- Sits on a trailer's 4 mm steel deck, over the swivel head that carries the front steering lever and drawbar. It backs the deck where one screw draws the swivel's king pin up.
- Datum: king-pin axis, x along the trailer.
- King pin: tapped M10, 20 mm deep, directly under the deck.
- Four nuts, 18.5 mm over corners, hold the swivel at x = ±52.5, y = ±40 mm.
- The drawbar pulls with up to 5 kN, 46 mm below the deck, and tries to tilt the swivel.
- People step here: no screw head may stand up.
- Damp floors, indoors.
- Make 150 a year.

The tilting moment is 5 kN × 46 mm = 230 Nm. The four outer bolts take most of it; this plate keeps the thin deck from bulging at the middle. It is a stiff block, 60 × 100 × 10 mm, laser-cut from S355 and zinc plated.

Along x the nuts leave about 86 mm between their corners. At 60 mm the plate clears them by 13 mm on each side, so it can be longer across the trailer and spread the load over more deck.

One countersunk M10 screw passes through the middle. Its head needs 5.7 mm of depth, which the 4 mm deck could not give. Here 4.3 mm of straight 11 mm bore remains below it, and the head lies flush. A 30 mm screw reaches 16 mm into the king pin. The corners are rounded to 4 mm.

The part in build123d (millimetres):

```python
"""Pivot plate. Its screw draws the king pin of the front lever up against the deck; it stiffens the deck there, and spreads the drawbar's tilting moment over it."""

from build123d import *

PIVOT_PLATE = (60, 100, 4)
PIVOT_HEIGHT = 10
CLEARANCE = {3: 3.4, 4: 4.5, 5: 5.5, 6: 6.6, 8: 9, 10: 11, 12: 13}
SUNK_HEAD = 2.24  # ISO 10642, times the thread

with BuildPart() as plate:
    with BuildSketch():
        RectangleRounded(*PIVOT_PLATE)
    extrude(amount=PIVOT_HEIGHT)
    with Locations((0, 0, PIVOT_HEIGHT)):
        CounterSinkHole(CLEARANCE[10] / 2, 10 * SUNK_HEAD / 2, counter_sink_angle=90)

result = plate.part
```
